- Joins a drone motor's rotating bell to its propeller and runs in two bearings. Heights are from the motor's mounting face.
- Bearings: 5 mm bore, at 1 to 6 mm and 18.5 to 23.5 mm. Their inner rings are 6.9 mm outside; the shields beyond must not be touched.
- Bell: 6 mm bore, from 25.5 to 31 mm. It must stay fixed to the shaft.
- Propeller: 5.05 mm bore, on the bell from 31 to 41 mm, under an M5 x 0.8 nut 5.8 mm high tightened to 1.5 N m.
- Below the lower bearing, an O-ring (5 mm bore, 1 mm cord) and a washer with a 3.2 mm hole take the lift, 42 N at most.
- Bell and shaft must lift out by hand for service.
- Up to 20,000 rpm. 8,000 a year.

Hand removal means the bearings can't be a press fit. The journal is ground to 4.99 mm and slides through both, and an M3 thread in the lower end takes the screw that holds the washer.

Above the bearings an 8.8 mm collar supports the bell, so the nut's pull clamps propeller and bell against the shaft itself. A 6.8 mm boss under the collar touches only the inner ring. The bell's seat is ground 0.03 mm over its 6 mm bore, and stops 0.3 mm below the bell's top so that the propeller lands on the bell.

The shaft is turned in 420 stainless steel. Its weakest section is the 3.9 mm thread relief: 1.5 N m on the nut pulls about 1,500 N, or 126 MPa there.

The model, in CadQuery:

```python
"""Motor shaft."""

import math
import cadquery as cq

M3 = 3
M5 = 5
M3_CORE = 2.5
EDGE = 0.3  # lead-in of turned pieces
TUBE_H = 23.5
SEAT_Z = 31
CAP_BORE = 6
CAP_UNDER_Z = 25.5
SHAFT_PRESS = 0.03
JOURNAL_D, JOURNAL_PLAY = 5, 0.01  # the shaft slides through both bearings, and the bell hangs on its end screw
SHAFT_END_Z, SHAFT_TOP_Z, THREAD_Z = 0.2, 47.5, 39
COLLAR_D, COLLAR_Z, COLLAR_BOSS_D = 8.8, TUBE_H + 0.5, 6.8  # the collar takes the nut's pull, its boss meets the inner ring only
SHAFT_STEP_Z, RELIEF_D, RELIEF_W = SEAT_Z - 0.3, 3.9, 1.5
SHAFT_TAP, SHAFT_DRILL, SHAFT_CENTRE_D, SHAFT_CENTRE_DEPTH = 7, 9, 1.6, 2.5


def drill_point(d):
    return d / 2 / math.tan(math.radians(59))


r, journal, seat, tip = M5 / 2, (JOURNAL_D - JOURNAL_PLAY) / 2, (CAP_BORE + SHAFT_PRESS) / 2, SHAFT_TOP_Z
shaft = (
    cq.Workplane("XZ")
    .polyline([
        (0, SHAFT_END_Z + SHAFT_DRILL + drill_point(M3_CORE)), (M3_CORE / 2, SHAFT_END_Z + SHAFT_DRILL), (M3_CORE / 2, SHAFT_END_Z + SHAFT_TAP),
        (M3 / 2, SHAFT_END_Z + SHAFT_TAP), (M3 / 2, SHAFT_END_Z), (r - EDGE, SHAFT_END_Z), (journal, SHAFT_END_Z + EDGE),
        (journal, TUBE_H), (COLLAR_BOSS_D / 2, TUBE_H), (COLLAR_BOSS_D / 2, COLLAR_Z), (COLLAR_D / 2, COLLAR_Z), (COLLAR_D / 2, CAP_UNDER_Z),
        (seat, CAP_UNDER_Z), (seat, SHAFT_STEP_Z - EDGE), (seat - EDGE, SHAFT_STEP_Z), (r, SHAFT_STEP_Z),
        (r, THREAD_Z - RELIEF_W), (RELIEF_D / 2, THREAD_Z - RELIEF_W), (RELIEF_D / 2, THREAD_Z), (r, THREAD_Z), (r, tip - 0.5), (r - 0.5, tip),
        (SHAFT_CENTRE_D / 2, tip), (SHAFT_CENTRE_D / 2, tip - SHAFT_CENTRE_DEPTH), (0, tip - SHAFT_CENTRE_DEPTH - drill_point(SHAFT_CENTRE_D))])
    .close()
    .revolve(360, (0, 0, 0), (0, 1, 0))
)

result = shaft
```
